The innermost shell of an aircraft's removable left wing panel is 249.5 mm long, and the printer's height is 250 mm. Measure outboard from the root face and aft from the leading edge. The aerofoil is NACA 3412, chord 215 mm, set at 1.5°. Two 10 mm tubes from the fuselage slide in at 38 and 88 mm aft, nearly to the outboard end; two 6 mm spars are glued at 63 and 158 mm. They carry the panel's 45 N of lift, 16 N m at the root. A further shell is glued on outboard, and a thin rib at the root. Two M3 latch studs stand on top, 14.5 mm out, at 25 and 143 mm. An aileron with a 5.5 mm nose radius starts 21.1 mm out and turns on a 2 mm rod at 175 mm. A 6 × 3.5 mm collar locks the rod near the root, and a 1.8 mm lug ties it to the rear spar at the outboard end. A servo lead with an 8 × 2.6 mm plug leaves through the root at 141 mm. Sixty a year, for outdoor use.

The carbon tubes carry the bending, so the shell has to keep its aerofoil and hold them in line. A 0.8 mm ASA skin does that, printed upright on the root end.

An upright web stands at each of the four tubes, with one more at 123 mm. The sleeves round the tubes are six-sided: straight walls print true, the play lies across the flats, and the corners let glue run along the spars. At the outboard end the skin gains a 2.6 mm wide flange on a sloping foot, and webs and sleeves flare into it, which gives the next shell a proper glue face.

Solid bars under the upper skin take the latch studs' inserts. They start at the root, so they grow from the printer's bed.

The aileron's nose lies in a round hollow with 0.6 mm of clearance. The rod's seat is reamed to 2.03 mm. Its collar drops into a pocket that is open below, so the rod can be released and drawn out at the root.

The part in CadQuery (millimetres):

```python
"""Left inner wing. x runs outboard from the aircraft's centreline, with the root face at 136.5, and is up on the printer; y runs aft from the leading edge, z up from the fuselage's belly."""

import math
import cadquery as cq

SKIN = 0.8  # two beads; all skins and webs
GLUE_PLAY = 0.2  # on the diameter of a carbon tube or rod that is glued or pushed into its seat
SLIDE_PLAY = 0.3  # on the diameter of a tube or rod that slides or turns
EDGE = 1.0  # thickness of trailing edges
INSERT_D = 4
INSERT_HOLE = 6
LEAD_IN = 0.3
CHORD, WING_Z, INCIDENCE, CAMBER = 215, 96, 1.5, 3
THICK = 12  # percent of the chord
JOINT_X, RIB_T = 135, 1.5
AILERON_X = 157
INNER_X = 386
WING_FLANGE = (2.6, 1.2)  # width and thickness of the glue flange at each segment's outer end
WEB_Y = 123  # an upright web stands at each tube, and one more here
JOINER_D = 10
JOINER_Y = (38, 88)
SPAR_D = 6
SPAR_Y = (63, 158)
SOCKET = (18, 10.2, 5)
PLUG_AT = (141, 94.5)
HINGE_Y = 175
AILERON_R = 5.5
HINGE_ROD_D = 2
COVE_GAP = 0.6
LUG_T = 1.8
HINGE_REAM = 2.03
COLLAR = (6, 3.5)
COLLAR_X = 140
LATCH_Y = (25, 143)
LATCH_PITCH = 32


def steps(start, end, count):
    return [start + (end - start) * k / count for k in range(count + 1)]


def tan(degrees):
    return math.tan(math.radians(degrees))


def spindle(centre, profile):
    """A round solid about the line along x through centre, from points (along, radius)."""
    return cq.Workplane("XZ", origin=centre).polyline(profile).close().revolve(360, (0, 0, 0), (1, 0, 0))


def depth(u):
    """Half the thickness of a NACA four-digit section at the share u of its chord."""
    base = 5 * (0.2969 * math.sqrt(u) - 0.126 * u - 0.3516 * u**2 + 0.2843 * u**3 - 0.1036 * u**4)
    return THICK / 100 * CHORD * base + EDGE / 2 * u


def mean_line(u):
    return CAMBER / 100 * ((0.8 * u - u * u) / 0.16 if u < 0.4 else (0.2 + 0.8 * u - u * u) / 0.36)


def wing_z(y, side=0):
    """Height of the inner wing's upper skin (1), mean line (0) or lower skin (-1)."""
    u = y / CHORD
    return WING_Z - y * tan(INCIDENCE) + CHORD * mean_line(u) + side * depth(u)


def wing_point(angle, side, inset=0.0):
    """The y, z point of the skin at that angle round the chord's circle, moved inward by inset."""
    def surface(a):
        y = CHORD * (1 - math.cos(a)) / 2
        return cq.Vector(y, wing_z(y, side))

    here = surface(angle)
    if inset:
        along = (surface(angle + 0.001) - surface(angle - 0.001)).normalized()
        here = here + cq.Vector(along.y, -along.x) * (inset * side)
    return here


def straight_wing(x0, x1):
    angles = steps(0, math.pi, 16)
    points = [wing_point(a, 1) for a in reversed(angles)] + [wing_point(a, -1) for a in angles[1:]]
    return (
        cq.Workplane("YZ", origin=(x0, 0, 0))
        .spline(points, parameters=list(range(len(points))))
        .close()
        .extrude(x1 - x0)
    )


def wing_section(x, inset):
    """The outline of the room inside the skin."""
    def roomy(a):
        return wing_point(a, 1, inset).y - wing_point(a, -1, inset).y > 0.8

    last = next(a for a in steps(3.1, 1, 420) if roomy(a))
    upper, lower = ([wing_point(a, side, inset) for a in steps(0.24, last, 12)] for side in (1, -1))
    apex = (upper[0] + lower[0]) * 0.5 - cq.Vector(0.22 * (upper[0].y - lower[0].y), 0)
    parameters = list(range(len(upper)))
    return (
        cq.Workplane("YZ", origin=(x, 0, 0))
        .moveTo(apex.x, apex.y)
        .lineTo(upper[0].x, upper[0].y)
        .spline(upper, parameters=parameters)
        .lineTo(lower[-1].x, lower[-1].y)
        .spline(lower[::-1], parameters=parameters)
        .close()
    )


HINGE_Z = wing_z(HINGE_Y)
PANEL_X = JOINT_X + RIB_T
SOCKET_SEAT = (SOCKET[1] + 0.3, SOCKET[2] + 0.3)
ROOT_LAND = (PANEL_X, AILERON_X + 0.5)


def latch_boss(y, x):
    """A solid bar under the upper skin for a latch's insert."""
    return (
        cq.Workplane("XY", origin=(x[0], y, wing_z(y, 1) - 8.5))
        .box(x[1] - x[0], 9, 11.5, centered=(False, True, False))
    )


def span_hex(y, flats, x):
    """Six-sided, with an edge upward."""
    plane = cq.Plane(origin=(x[0], y, wing_z(y)), xDir=(0, 0, 1), normal=(1, 0, 0))
    return cq.Workplane(plane).polygon(6, 2 * flats / math.sqrt(3)).extrude(x[1] - x[0])


def wing_tubes():
    """The place of each tube along the chord, and its bore."""
    return [(y, SPAR_D + GLUE_PLAY) for y in SPAR_Y] + [(y, JOINER_D + SLIDE_PLAY) for y in JOINER_Y]


def wing_room(x0, x1):
    """The cells of the straight wing, ahead of the hinge: upright webs carry the tubes' sleeves."""
    plane = cq.Workplane("YZ", origin=(x0, 0, 0))
    webs = plane.pushPoints([(y, WING_Z) for y in (*SPAR_Y, WEB_Y, *JOINER_Y)]).rect(SKIN, 60).extrude(x1 - x0)
    wall_y = HINGE_Y - AILERON_R - COVE_GAP - SKIN  # the cove's wall
    aft = cq.Workplane("YZ", origin=(x0, wall_y + 30, WING_Z)).rect(60, 60).extrude(x1 - x0)
    room = wing_section(x0, SKIN).extrude(x1 - x0).cut(aft).cut(webs)
    for y, flats in wing_tubes():
        room = room.cut(span_hex(y, flats + 2 * SKIN, (x0, x1)))
    return room


def hinge_bore(mouth, end):
    """The hinge rod's way: printed wide, but for the land from mouth to end, which is reamed; the mouth has a lead-in."""
    wide, fit = (HINGE_ROD_D + SLIDE_PLAY) / 2, HINGE_REAM / 2
    return spindle((0, HINGE_Y, HINGE_Z), [
        (JOINT_X, 0),
        (JOINT_X, wide),
        (mouth - 2 * LEAD_IN, wide),
        (mouth - LEAD_IN, fit + 2 * LEAD_IN),
        (mouth + LEAD_IN, fit),
        (end, fit),
        (end + LEAD_IN, wide),
        (INNER_X + 1, wide),
        (INNER_X + 1, 0),
    ])


def collar_pocket():
    """Open to the underside; the collar bears on its inboard wall, and the outboard one is a gable."""
    half, x0, x1 = COLLAR[0] / 2 + 0.2, COLLAR_X - 0.1, COLLAR_X + COLLAR[1] + 0.2
    return (
        cq.Workplane("XY", origin=(0, HINGE_Y, HINGE_Z - 10))
        .polyline([(x0, -half), (x1, -half), (x1 + half, 0), (x1, half), (x0, half)])
        .close()
        .extrude(10 + half)
    )


def cove():
    """The aileron's room in the wing."""
    radius, lip = AILERON_R + COVE_GAP, HINGE_Y - 3.6
    high = math.sqrt(radius**2 - (HINGE_Y - lip) ** 2)
    return (
        cq.Workplane("YZ", origin=(JOINT_X, 0, HINGE_Z))
        .polyline([(lip, high), (lip, 20), (240, 20), (240, -20), (lip, -20), (lip, -high)])
        .threePointArc((HINGE_Y - radius, 0), (lip, high))
        .close()
        .extrude(INNER_X + 1 - JOINT_X)
    )


def hinge_lug(x, long, grow=0.0):
    spar_y, spar_z = SPAR_Y[1], wing_z(SPAR_Y[1])
    rise, run, wide = HINGE_Z - spar_z, HINGE_Y - spar_y, 3.6 + 2 * grow
    return (
        cq.Workplane("YZ", origin=(x, 0, 0))
        .moveTo(spar_y, spar_z)
        .circle(SPAR_D / 2 + 2 + grow)
        .extrude(long)
        .moveTo(HINGE_Y, HINGE_Z)
        .circle(HINGE_ROD_D / 2 + 1.7 + grow)
        .extrude(long)
        .moveTo((spar_y + HINGE_Y) / 2, (spar_z + HINGE_Z) / 2)
        .slot2D(math.hypot(run, rise) + wide, wide, math.degrees(math.atan2(rise, run)))
        .extrude(long)
    )


def latch_hole(y):
    """Square to the skin, at the latch's outboard stud, from 1 above the skin."""
    normal = (0, wing_z(y - 0.5, 1) - wing_z(y + 0.5, 1), 1)
    plane = cq.Plane(origin=(JOINT_X + LATCH_PITCH / 2, y, wing_z(y, 1)), xDir=(1, 0, 0), normal=normal)
    deep = INSERT_HOLE + 0.5
    return cq.Workplane(plane).workplane(offset=-deep).circle(INSERT_D / 2).extrude(deep + 1)


def make_left_inner_wing():
    room = wing_room(PANEL_X + 1.2, INNER_X + 1)
    for y in LATCH_Y:
        room = room.cut(latch_boss(y, (JOINT_X, AILERON_X - 0.5)))
    room = room.cut(top_ring(INNER_X))
    for head in web_heads():
        room = room.cut(head)

    wing = (
        straight_wing(AILERON_X, INNER_X)
        .cut(cove())
        .union(straight_wing(PANEL_X, AILERON_X))
        .cut(room)
    )
    for y, flats in wing_tubes():
        wing = wing.cut(span_hex(y, flats, (JOINT_X, INNER_X + 1)))
    socket = (
        cq.Workplane("XY", origin=(JOINT_X, *PLUG_AT))
        .box(PANEL_X + 2 - JOINT_X, *SOCKET_SEAT, centered=(False, True, True))
    )
    wing = (
        wing.cut(hinge_bore(*ROOT_LAND))
        .cut(collar_pocket())
        .cut(socket)
        .cut(hinge_lug(INNER_X - LUG_T - 0.6, 5, 0.15))
    )
    for y in LATCH_Y:
        wing = wing.cut(latch_hole(y))
    return wing


def top_ring(x):
    """A glue flange round the upper end, carried on a corbel."""
    (wide, thick), foot = WING_FLANGE, x - WING_FLANGE[1] - 1.5 * WING_FLANGE[0]
    sections = [wing_section(foot, SKIN / 2), wing_section(x - thick, wide), wing_section(x + 3, wide)]
    bore = cq.Solid.makeLoft([section.val() for section in sections], True)
    return (
        cq.Workplane("YZ", origin=(foot + 0.1, CHORD / 2, WING_Z))
        .rect(2 * CHORD, CHORD)
        .extrude(x + 2 - (foot + 0.1))
        .cut(cq.Workplane(obj=bore))
    )


def web_heads():
    """The inner segment's webs and sleeves flare into its glue flange, below the hinge lug's pocket."""
    wide, thick = WING_FLANGE[0], WING_FLANGE[1] + LUG_T + 0.6

    def flare(half):
        return [(-thick - wide, half - wide / 2), (-thick, half), (2, half)]

    side = flare(wide / 2 + 0.1)
    outline = side + [(x, -half) for x, half in reversed(side)]
    webs = [
        cq.Workplane("XY", origin=(INNER_X, y, 80)).polyline(outline).close().extrude(40)
        for y in (*SPAR_Y, *JOINER_Y, WEB_Y)
    ]
    return webs + [
        spindle((INNER_X, y, wing_z(y)), [(-thick - wide, 0), *flare(flats / 2 + 2), (2, 0)])
        for y, flats in wing_tubes()
    ]


result = make_left_inner_wing()
```
